A clear window closes each end of an underwater inspection vehicle's hull, and a camera looks out through it at 150 m depth (1.51 MPa outside, air inside) in water of 0 to 40 °C. Measured from the hull ring's flat end face, the camera tilts 70° each way about an axis 21 mm out. The ring's bore is 196 mm, and its face has an O-ring groove 4.8 mm wide on a radius of 103.8 mm. A clamping ring, held by eight M5 screws, has a recess of 111.6 mm radius; its lip lies 9.2 mm above the face, has a bore of 107.2 mm radius, and presses through a 1.5 mm rubber gasket. Twenty are needed a year.

The window must be clear, strong in compression and flat where it seals. I turn it from an annealed block of cast acrylic, polish it and anneal it again, because cutting and polishing leave stresses that craze acrylic. Blowing a sheet would thin the crown, and a mould is not worth making for twenty.

The shell is a hemisphere of 106 mm outside radius with an 8 mm wall. Its stress is 1.51 × 106 / (2 × 8) = 10 MPa, low for cast acrylic. A slightly flared skirt lifts the hemisphere's centre 15 mm off the face. At full tilt the camera's axis therefore still meets the shell well above the clamping ring. The skirt is nearly a cylinder, so its hoop stress can reach twice the hemisphere's, 1.51 × 107 / 8 = 20 MPa. That is still only about a fifth of the roughly 100 MPa that cast acrylic bears in compression.

The foot spreads into a flange of 111 mm radius, which covers the whole O-ring groove and leaves 0.6 mm of play in the recess. It is 8 mm thick, so the lip squeezes the gasket from 1.5 to 1.2 mm and never touches the acrylic.

The model, in build123d:

```python
"""Dome. z runs outward along its axis; the hull ring's end face lies at z = 335."""

from math import cos, radians, sin, tan
from build123d import *

RING_FACE = 335
DOME_R = 106
DOME_CENTRE = 350
DOME_WALL = 8
DOME_FLANGE_R = 111
UP = (Align.CENTER, Align.CENTER, Align.MIN)


def dome_section(r, draft=3):
    """A hemisphere on a slightly flared skirt."""
    a = radians(draft)
    knee = (r * cos(a), DOME_CENTRE + r * sin(a))
    with BuildSketch(Plane.XZ) as section:
        with BuildLine():
            Polyline((0, DOME_CENTRE + r), (0, RING_FACE), (knee[0] + (knee[1] - RING_FACE) * tan(a), RING_FACE), knee)
            RadiusArc(knee, (0, DOME_CENTRE + r), -r)
        make_face()
    return section.sketch


with BuildPart() as dome:
    revolve(dome_section(DOME_R), Axis.Z)
    with Locations((0, 0, RING_FACE)):
        Cylinder(DOME_FLANGE_R, DOME_WALL, align=UP)
    revolve(dome_section(DOME_R - DOME_WALL), Axis.Z, mode=Mode.SUBTRACT)

result = dome.part
```
